The circuit board of a powered gripper lies in an open plastic case in the gripper's frame. Design the lid. Measure up from the case's lower edge, sideways from its centreline, and outward from its mouth.

- The case is 33 mm wide with 3.5 mm corners. Its own top wall begins 24.5 mm up.
- The board is 29.4 mm wide and lies from 1.8 to 22.2 mm up, its bare face 2 mm inside the mouth. It sits loose in a recess 0.2 mm larger all round, and the lid must keep it there.
- A boss 5 mm wide on the centreline has a 1.7 mm hole, 2 mm below the lower edge.
- A metal frame plate crosses the top, 1.5 mm outside the mouth. Its lower edge is 23.0 to 23.4 mm up.
- Staff must open the lid with the frame in place.
- Only a soft glove touches it. Indoor use.
- 300 a year.

The frame plate can do half the fastening. I let the lid end 24.2 mm up, so its top edge tucks about 1 mm behind the plate, and one 2.2 mm tapping screw in the boss holds the bottom. With that screw out the lid tilts off.

The room behind the plate is 1.5 mm, so the lid is 1.4 mm thick. A small tongue carries the 2.5 mm screw hole down over the boss.

A rim on the inside, 1 mm wide and 2 mm high, follows the board's edge and reaches its face, so the board needs no screws. The rim has the board's outline and so keeps the recess's 0.2 mm of play.

Sintered PA12 suits a piece this thin and lightly loaded. It grows rim and plate together without a mould, and is tough enough for the screw's head.

The model, in OpenSCAD:

```openscad
// Case lid. Its top edge tucks behind the metal frame plate, here called the rear cheek; with its one screw out it tilts off.
//
// x runs sideways from the case's centreline, y outward and z up. The case's mouth is at y = 24, its lower edge at z = 7.

$fn = 96;
eps = 0.01;

CHEEK_Y = 4;
CHEEK_T = 2.5;
FRAME_GAP = 19;
FRAME_Y = [CHEEK_Y + CHEEK_T, CHEEK_Y + CHEEK_T + FRAME_GAP];  // the cheeks' inner faces
CASE_HALF = 16.5;
CASE_Z = [7, 39];
CASE_WALL = 1.5;
GRIP_BOARD = [-14.7, 14.7, 8.8, 29.2];
GRIP_BOARD_Y = 22;

LID_Y = FRAME_Y[1] - CASE_WALL;
LID_TOP = 31.2;
LID_SCREW = [0, 5];

x0 = GRIP_BOARD[0];
x1 = GRIP_BOARD[1];
z0 = GRIP_BOARD[2];
z1 = GRIP_BOARD[3];

module oblong(x0, x1, y0, y1, r) {
    translate([x0 + r, y0 + r])
        offset(r = r)
            square([x1 - x0 - 2 * r, y1 - y0 - 2 * r]);
}

module bar(a, b, width) {
    hull() {
        translate(a) circle(d = width);
        translate(b) circle(d = width);
    }
}

// Extrudes an (x, z) profile from y = start to y = end.
module pad(start, end) {
    translate([0, end, 0])
        rotate([90, 0, 0])
            linear_extrude(end - start)
                children();
}

module plate() {
    difference() {
        union() {
            difference() {
                oblong(-CASE_HALF, CASE_HALF, CASE_Z[0], CASE_Z[1], 3.5);
                translate([-20, LID_TOP]) square([40, CASE_Z[1] - LID_TOP + eps]);
            }
            bar(LID_SCREW, [0, CASE_Z[0]], 5);
        }
        translate(LID_SCREW) circle(d = 2.5);
    }
}

union() {
    pad(LID_Y, FRAME_Y[1] - 0.1) plate();

    // rim that holds the board down
    pad(GRIP_BOARD_Y, LID_Y + eps)
        difference() {
            oblong(x0, x1, z0, z1, 2);
            oblong(x0 + 1, x1 - 1, z0 + 1, z1 - 1, 1);
        }
}
```
